A greased wedge chamber in a gripper needs a lid on its working side, where coolant and chips land. Depths below are from the gripper's top face, and the lid must finish flush with it.

The housing has a counterbore 32 mm in diameter and 1.5 deep, then an M25 x 0.5 thread down to 4.6. It is hard anodised after threading; the coat is 0.025 thick, and half of that grows outward. Three jaws slide past underneath, with their tops at 5.0, and must not touch the lid. A 29 x 1 O-ring is to seal against the counterbore's floor. Inside there is at most 0.5 bar of purge air.

The lid comes off for service with a spanner that has two 3 mm pins, 20 mm apart. Number needed: 1,000 a year.

Purge air lifts this lid with only about 0.05 x 800 = 40 N, so sealing and room decide its shape. It is turned from 303 stainless, which stands coolant without a coating, and is then passivated.

The head is 31.9 mm across and 1.5 thick, so it fills the counterbore and ends flush. Under its edge a rebate 0.75 mm high holds the 1 mm O-ring and squeezes it by a quarter. Inside the ring a 29.2 mm shoulder lands on the counterbore's floor, so the squeeze doesn't depend on the tightening torque.

Below the shoulder a 1.1 mm neck gives the threading tool its run-out, then the M25 thread follows. The housing's coat takes 4 x 0.0125 = 0.05 mm off the pitch diameter of its thread, so the cap's thread, drawn here at its nominal size, is cut 0.08 mm under size. The cap ends at 4.8 mm, 0.2 clear of the jaws. That leaves 2 mm of thread in mesh, enough for so small a load.

The spanner holes are blind, 2 mm deep, so they open no path for coolant.

The part in CadQuery (millimetres):

```python
"""Top cap. Origin in its outer face."""

import cadquery as cq

BREAK = 0.2  # at the mouths of holes
RELIEF_W = 1.1
CAP_D, CAP_PLAY = 32, 0.1
CAP_M, CAP_H, CAP_HEAD, CAP_NECK_D, CAP_NECK_W = 25, 4.8, 1.5, 24.2, RELIEF_W  # the smallest thread that has room for the spanner holes
CAP_REBATE_D, CAP_REBATE_H = 29.2, 0.75
THREAD_CHAMFER = 0.35
PIN_D, PIN_PITCH, PIN_DEPTH = 3, 20, 2  # for the spanner's pins; the last is the depth


head, rebate, neck = CAP_D - CAP_PLAY, CAP_REBATE_H - CAP_HEAD, -CAP_HEAD - CAP_NECK_W
outline = [
    (0, 0), (head - BREAK, 0), (head, -BREAK / 2), (head, rebate + BREAK), (head - 2 * BREAK, rebate), (CAP_REBATE_D, rebate), (CAP_REBATE_D, -CAP_HEAD),
    (CAP_NECK_D, -CAP_HEAD), (CAP_NECK_D, neck), (CAP_M, neck), (CAP_M, THREAD_CHAMFER - CAP_H), (CAP_M - 2 * THREAD_CHAMFER, -CAP_H), (0, -CAP_H),
]  # (diameter, z)

cap = (
    cq.Workplane("XZ")
    .polyline([(d / 2, z) for d, z in outline])
    .close()
    .revolve(360, (0, 0, 0), (0, 1, 0))
    .faces(">Z")
    .workplane(origin=(0, 0, 0))
    .polarArray(PIN_PITCH / 2, 0, 360, 2)
    .cskHole(PIN_D, PIN_D + 2 * BREAK, 90, PIN_DEPTH)
)

result = cap
```
